This piece carries one finger of a prosthetic hand and houses its screw drive; 2,000 are needed a year, for use in sweat and splashes. From the knuckle axis, the finger's 9.2 mm tongue turns on two 5 mm bushes with flanges seated 14 mm apart, a coupling link with a yoke 10 mm wide inside and 13.2 mm outside hangs on a 2 mm pin 6.3 mm to the back and 7.6 mm toward the tip, and a guard sits on a 2 mm pin 9 mm to the palm and 9.7 mm toward the wrist. The lead screw runs wristward, 0.5 mm behind the axis, with a 7 mm wide nut, a 9 x 4 mm thrust bearing from 22 mm and an M10 x 0.75 motor nose from 29.5 to 33.5 mm; it pulls with 520 N, the open finger's toes (2.9 mm wide in all, reaching 4.25 mm behind the axis) push wristward with 780 N, and the palm's seat is 16.3 mm wide, with M2 threads 5.65 mm to each side of the middle at 17.2 mm from the axis and 6.3 mm to each side at 27 mm. A 9.4 mm wide cap is glued over the coupling pin's post, with its foot 3.2 mm tipward of the axis. Folded by 76 degrees, the finger lands on this piece with its heel, which lies 5.6 mm tipward of the axis when the finger is open.

Pivot, screw and motor must stay in line under 520 N, so one piece holds all three. I mill it from 7075 bar in four set-ups, with mostly 1.7 mm inside corners, then anodise it.

The body is 16.2 mm wide in its seat and 14 mm at the fork. A 9.6 mm gap leaves cheeks of 2.2 mm for the bushes. The nut's channel stops 1.4 mm short of the bearing, and that web is the shoulder that takes the screw's pull.

A ledge whose front is 2.7 mm behind the axis catches the toes over 1.55 x 2.9 mm: 780 / 4.5 = 173 MPa, well inside 7075. The same ledge stops the nut just past open.

The coupling pin is pressed into a post 7 mm wide and 4 mm deep, which leaves the yoke room on both sides. Four holes for M2 screws, in rows 17.2 and 27 mm from the axis, hold the base against tipping.

The model, in CadQuery:

```python
"""Knuckle base."""

import math
import cadquery as cq

FOLD_STOP = 76
LINK_HEEL = 5.6
EAR_R = 5.1
KNUCKLE_R = 4.5
FORK_GAP = 9.6
FORK_W = 14
FORK_DEPTH = 7.2
TOE_ROOM = (8.2, -5, 1.2)
CUTTER_R = 1.7  # most inside corners
LEAD_IN = 0.3  # chamfer of bores, seats and what goes into them
YOKE_PIN = (-6.3, 7.6)
POST_W, POST_BACK, POST_FRONT = 7, -8.3, -4.3
CAP_FOOT = 3.2
GUARD_PIN = (9, -9.7)
LUG_R = 2
DRIVE_PIN = 2
PIN_SEAT = DRIVE_PIN - 0.01  # the dowels are pressed in
PIVOT_SEAT = 5
SCREW_Y = -0.5
NUT_W = 7
NUT_BACK = -3
NUT_PLAY = 0.05
NUT_TAIL_Y = 5.2
NUT_STOP = (-2.7, -3.75, -2.3)  # the ledge that stops a finger's nut just past open: front, from and to
TAIL_WAY_END = -25.4
TAIL_WAY_Y = NUT_TAIL_Y - 0.1
SCREW_WAY = 4.6
THRUST_TOP = -22
THRUST_OD = 9
THRUST_B = 4
COUPLING_L = 3.5
NOSE_L = 4
MOTOR_FACE = THRUST_TOP - THRUST_B - COUPLING_L
BASE_W, BASE_END, BASE_BACK, BASE_FACE, CHANNEL_END = 16.2, MOTOR_FACE - NOSE_L, -6.3, 6.8, -20.6
BASE_SCREW_X = 5.65
BASE_WAIST = -4.2
BASE_RIDGE_W = 8.4
TAIL_W = 13
BASE_SCREWS = [(side * x, z) for x, z in ((BASE_SCREW_X, -17.2), (6.3, -27)) for side in (-1, 1)]
MOTOR_D = 10
SCREW_HOLE = 2.2
SEAT_TOP = -13.8


def polar(r, degrees):
    return r * math.cos(math.radians(degrees)), r * math.sin(math.radians(degrees))


def closed(corners):
    """A (y, z) wire from corners that are each a point, or the three points of an arc, with lines between them."""
    end = corners[0][-1]
    path = cq.Workplane("YZ").moveTo(end.x, end.y)
    for corner in corners[1:] + corners[:1]:
        if (corner[0] - end).Length > 1e-6:
            path = path.lineTo(corner[0].x, corner[0].y)
        if len(corner) == 3:
            path = path.threePointArc(corner[1], corner[2])
        end = corner[-1]
    return path.close()


def outline(points):
    """A wire through corners (u, v) or (u, v, fillet radius)."""
    corners = []
    for before, point, after in zip(points[-1:] + points[:-1], points, points[1:] + points[:1]):
        p = cq.Vector(*point[:2])
        if len(point) == 2:
            corners.append([p])
            continue
        a = (cq.Vector(*before[:2]) - p).normalized()
        b = (cq.Vector(*after[:2]) - p).normalized()
        half, r = math.acos(a.dot(b)) / 2, point[2]
        corners.append([
            p + a * (r / math.tan(half)),
            p + (a + b).normalized() * (r / math.sin(half) - r),
            p + b * (r / math.tan(half)),
        ])
    return closed(corners)


def lobes(circles):
    """A wire that runs anticlockwise round circles (u, v, r): r is 0 at a sharp corner."""
    normals, corners = [], []
    for (u, v, r), (u2, v2, r2) in zip(circles, circles[1:] + circles[:1]):
        normals.append(math.degrees(math.atan2(v2 - v, u2 - u) - math.acos((r - r2) / math.hypot(u2 - u, v2 - v))))
    for (u, v, r), a, b in zip(circles, normals[-1:] + normals[:-1], normals):
        turn = (b - a) % 360
        corners.append([cq.Vector(u, v) + cq.Vector(*polar(r, a + turn * k / 2)) for k in range(3 if r else 1)])
    return closed(corners)


def block(x, y, z):
    """A box that spans the ranges x, y and z."""
    return (
        cq.Workplane("XY")
        .box(x[1] - x[0], y[1] - y[0], z[1] - z[0], centered=False)
        .translate((x[0], y[0], z[0]))
    )


def pocket(width, z0, z1, y0, y1=20, r=CUTTER_R):
    """A cutter for a pocket with round corners, from y0 to y1."""
    return block((-width / 2, width / 2), (y0, y1), (z0, z1)).edges("|Y").fillet(r)


def narrowed(body, y, z, width):
    """Takes both sides down to width inside the ranges y and z."""
    side = block((width / 2, 20), y, z)
    return body.cut(side).cut(side.mirror("YZ"))


def cross_bore(body, at, d, width, mouths=(-1, 1)):
    """A bore along x at (y, z), with lead-ins in faces that lie width apart."""
    body = body.cut(cq.Workplane("YZ", origin=(-20, *at)).circle(d / 2).extrude(40))
    for side in mouths:
        body = body.cut(cq.Workplane(obj=cq.Solid.makeCone(
            d / 2 + LEAD_IN, d / 2 - 0.1, LEAD_IN + 0.1,
            cq.Vector(side * width / 2, *at), cq.Vector(-side, 0, 0),
        )))
    return body


TAP_DRILL = 9.2
TAP_RUNOUT = 1.2


def fold_stop(y):
    """Where the point y of the finger's heel lands when the finger is folded."""
    c, s = polar(1, FOLD_STOP)
    return y * c + LINK_HEEL * s, LINK_HEEL * c - y * s


y, (lug_y, lug_z), (ledge, stop, ledge_top) = SCREW_Y, GUARD_PIN, NUT_STOP
back, waist, face, r = y + BASE_BACK, y + BASE_WAIST, y + BASE_FACE, CUTTER_R
room, room_floor, room_r = TOE_ROOM
channel_floor = y + NUT_BACK - NUT_PLAY
channel_w = NUT_W + 2 * NUT_PLAY

lug = [
    (face, lug_z - 2.3, r),
    (lug_y + LUG_R, lug_z - 2.1, LUG_R),
    (lug_y + LUG_R, lug_z + 2, LUG_R),
    (*fold_stop(9), r),
]
base = outline([
    (back, BASE_END), (face, BASE_END), *lug, fold_stop(4), (0, 0),
    (POST_FRONT, 0), (POST_FRONT, CAP_FOOT), (POST_BACK, CAP_FOOT),
    (POST_BACK, -4), (waist, -10, r), (waist, -19.5, r), (back, -21.5),
]).extrude(BASE_W / 2, both=True)
base = (
    base
    .union(lobes([(0, 0, KNUCKLE_R), (0, -7, 0), (*fold_stop(4), 0)]).extrude(BASE_W / 2, both=True))
    .union(lobes([(0, 0, KNUCKLE_R), (POST_FRONT, CAP_FOOT, 0)]).extrude(BASE_W / 2, both=True))
    .union(
        lobes([(*YOKE_PIN, POST_FRONT - YOKE_PIN[0]), (POST_BACK, 0, 0), (POST_FRONT, 0, 0)])
        .extrude(POST_W / 2, both=True)
    )
)

base = narrowed(base, (-20, 20), (SEAT_TOP, 20), FORK_W)
base = narrowed(base, (-20, -EAR_R - 0.4), (SEAT_TOP, 20), FORK_GAP)
base = narrowed(base, (-20, waist), (BASE_END, SEAT_TOP), BASE_RIDGE_W)  # seats of the screws' heads
base = narrowed(base, (-20, 20), (BASE_END, MOTOR_FACE), TAIL_W)

base = (
    base
    .cut(block((-FORK_GAP / 2, FORK_GAP / 2), (face, 20), (-20, 0)))  # room for the guard
    .cut(pocket(FORK_GAP, -FORK_DEPTH, 20, ledge))
    .cut(pocket(FORK_GAP, -FORK_DEPTH, stop, channel_floor))
    .cut(pocket(FORK_GAP, ledge_top, 20, POST_FRONT))
    .cut(pocket(room, ledge_top, CAP_FOOT - 0.4, room_floor, POST_FRONT, room_r))  # room for the finger's toes
)

# the nut's channel, the bushes' and the thrust bearing's seats and the motor's thread
base = (
    base
    .cut(pocket(channel_w, CHANNEL_END, 3 - FORK_DEPTH, channel_floor))
    .cut(pocket(channel_w, TAIL_WAY_END, -FORK_DEPTH, y + TAIL_WAY_Y))
)
base = cross_bore(base, (0, 0), PIVOT_SEAT, FORK_W)
for d, depth in (
    (SCREW_WAY, CHANNEL_END + 1 - BASE_END),
    (THRUST_OD, THRUST_TOP - BASE_END),
    (TAP_DRILL, NOSE_L + 1 + TAP_RUNOUT),
    (MOTOR_D, NOSE_L + 1),
):
    base = base.cut(cq.Workplane("XY", origin=(0, y, BASE_END)).circle(d / 2).extrude(depth))

base = cross_bore(base, YOKE_PIN, PIN_SEAT, POST_W, [1])
base = cross_bore(base, GUARD_PIN, PIN_SEAT, FORK_W, [1])
base = base.cut(
    cq.Workplane("XZ", origin=(0, face, 0)).pushPoints(BASE_SCREWS).circle(SCREW_HOLE / 2).extrude(20)
)

result = base
```
